Needed: the pin on which a sprung wheel arm swings, 400 a year.

The datum is the middle of the fork that holds it. The fork is 72 mm wide over its cheeks, with a 52.5 mm slot and 16 mm holes in line. Between the cheeks the arm runs on two 16 mm bushes with a PTFE and bronze lining, centred 17 mm to either side of the datum. Each bush can load the pin with 2.0 kN, in any direction across it.

The arm swings ±4° all day over floor joints, in dry dust and without greasing. The pin must not work its way out, and must come out for service with hand tools. Nothing may reach further than 45 mm from the datum.

Small swings under load wear one patch of the pin, so its surface matters more than its strength. Bending is modest: 2.0 kN acts 14 mm from the middle of a cheek, and 28 N m/402 mm³ = 70 MPa.

I choose C45, turned from both ends, induction hardened to about 54 HRC between the grooves, then ground. The hard, smooth surface protects the dry bush lining. The diameter is 15.97 mm, which leaves 0.03 mm of play in a 16 mm hole.

Two standard circlips keep the pin in and come off with pliers. Their grooves are 15.2 mm across and 1.1 mm wide, and start 36.2 mm from the middle, 0.2 mm outside the fork. The grooves stay soft, so their sharp corners are not brittle.

At 80 mm long, the pin leaves 2.7 mm of metal beyond each groove. Chamfers of 0.8 mm help it through the bushes.

The part in OpenSCAD (millimetres):

```openscad
// Pivot pin.

$fn = 96;

PIN_D = 16;
PIN_L = 80;
PIN_GROOVE = [15.2, 1.1];  // groove for DIN 471 16 x 1
RUNNING_PLAY = 0.03;
CLEVIS = [60, 72, 50];
PIN_GROOVE_Z = CLEVIS[1] / 2 + 0.2;

d = PIN_D - RUNNING_PLAY;
groove_d = PIN_GROOVE[0];
groove_w = PIN_GROOVE[1];
cheek = PIN_GROOVE_Z;
chamfer = 0.8;

// Upper half of the outline, as [radius, z]
half = [
    [d / 2, cheek],
    [groove_d / 2, cheek],
    [groove_d / 2, cheek + groove_w],
    [d / 2, cheek + groove_w],
    [d / 2, PIN_L / 2 - chamfer],
    [d / 2 - chamfer, PIN_L / 2],
    [0, PIN_L / 2]
];

// Half the section of the pin about z
module half_section() {
    polygon(concat(
        [for (i = [len(half) - 1 : -1 : 0]) [half[i][0], -half[i][1]]],
        half
    ));
}

rotate_extrude() half_section();
```
